Users of our syringe pump set values by turning a dial on the front panel, and I'd like you to design it. It sits on the shaft of a rotary encoder, which clicks every 18° and resists with up to 12 N mm.

Measure from the panel's face, along the shaft:
- The shaft is 6 mm in diameter and ends at 9.5 mm. From 2.5 mm to its end it has a flat, 1.5 mm from the axis.
- The encoder's fixed bush, 7 mm in diameter, ends at 1.5 mm. The dial must not rub on it.
- A film 0.28 mm thick covers the panel. The nearest raised key begins 28 mm from the shaft's axis.

The user should see how far the dial has turned. Hands may be wet, and the panel is wiped with 70% ethanol. The dial must come off for repairs. We build 1,000 pumps a year, with one dial each.

A dial 40 mm across needs only 12 / 20 = 0.6 N at its rim to pass a click, and leaves 8 mm for fingers before the nearest key. It is turned from 6061 aluminium and anodised black.

It is 9.5 mm high and sits 1.7 mm above the panel, so it clears the fixed bush by 0.2 mm. The 6 mm bore is blind and 8.2 mm deep. That leaves 0.4 mm beyond the shaft's end and keeps the top closed against spills.

An M3 set screw, 4 mm above the underside, presses on the shaft's flat and lets the dial come off. From the rim to the bore is 17 mm, a long way to tap M3. A 3.4 mm hole therefore takes up the first 10 mm, leaving 7 mm of thread, and the screw lies out of sight.

A milled groove, 0.8 mm wide and 0.3 mm deep, runs in from the rim to show the turn. The top edge has a 0.8 mm chamfer for the fingers.

CAD program (build123d, mm):

```python
"""Dial. z = 0 is its underside, 1.7 mm above the panel's face."""

from build123d import *

DIAL_D = 40
DIAL_H = 9.5
DIAL_CHAMFER = 0.8
DIAL_BORE_D, DIAL_BORE_L, DIAL_SCREW_H, DIAL_SCREW_SINK = 6, 8.2, 4, (3.4, 10)
TICK_W, TICK_L, TICK_DEPTH = 0.8, 7, 0.3
UP = (Align.CENTER, Align.CENTER, Align.MIN)


def facing(x, y, z, way):
    return Plane((x, y, z), z_dir=way).location


with BuildPart() as dial:
    Cylinder(DIAL_D / 2, DIAL_H, align=UP)
    chamfer(dial.edges().group_by(Axis.Z)[-1], DIAL_CHAMFER)
    Cylinder(DIAL_BORE_D / 2, DIAL_BORE_L, align=UP, mode=Mode.SUBTRACT)
    with Locations(facing(0, DIAL_D / 2, DIAL_SCREW_H, (0, 1, 0))):  # M3 set screw
        CounterBoreHole(1.5, DIAL_SCREW_SINK[0] / 2, DIAL_SCREW_SINK[1], DIAL_D / 2)
    with BuildSketch(Plane.XY.offset(DIAL_H)):
        with Locations((0, -DIAL_D / 2)):
            SlotCenterToCenter(2 * TICK_L, TICK_W, rotation=90)
    extrude(amount=-TICK_DEPTH, mode=Mode.SUBTRACT)

result = dial.part
```
